Where does the data go on a radiator made of thin oil-filled fins? On a carrier hung from the edge of the outermost fin. Nothing may be welded to the oil wall itself.

- The fin's edge is a flat rim 2.4 mm thick, centred on the fin's mid-plane. Take the top of that rim and the mid-plane as datums. Up and down are meant with the radiator lying on a long edge, as it is welded; in service this rim stands upright.
- The oil wall bulges to 5.2 mm from the mid-plane, starting 13.5 mm below the edge.
- The pipes beside it end 25 mm out from the mid-plane. The carrier must stay inside that.
- It needs a flat face of at least 90 x 40 mm, facing outward.
- The fin behind it is blasted and painted from the sides after welding, so leave at least 8 mm there.
- 6,000 a year, at low cost.

An angle of 2 mm DC01 does it: a flange that lies on top of the rim and a face that hangs down outside the fin. It is cropped from strip and folded once.

The flange is 20 mm deep overall. With 4 mm of it past the mid-plane, it covers the whole 2.4 mm rim and can be tacked there, clear of the oil wall. The outside of the face is then 16 mm from the mid-plane, inside the 25 mm limit. Its back stands 14 - 5.2 = 8.8 mm off the oil wall, which lets grit and paint in from the sides.

The part is 100 mm long and 50 mm high overall. The bend has an inside radius of one thickness and takes 4 mm of the height outside, so 100 x 46 mm stays flat for the data. The rest is left plain, with no holes.

The part in build123d (millimetres):

```python
"""Rating plate; the top of the fin's rim is at z = 0 and the fin's mid-plane at y = 4."""

from build123d import *

PLATE_LENGTH = 100
PLATE_FLANGE = 20
PLATE_DROP = 50
PLATE_T = 2
PLATE_BEND_R = 2

back = PLATE_FLANGE - PLATE_T
with BuildPart() as plate:
    with BuildSketch(Plane.YZ):
        with BuildLine():
            FilletPolyline((0, 0), (back, 0), (back, PLATE_T - PLATE_DROP), radius=PLATE_BEND_R)
            offset(amount=PLATE_T, side=Side.LEFT)
        make_face()
    extrude(amount=PLATE_LENGTH / 2, both=True)

result = plate.part
```
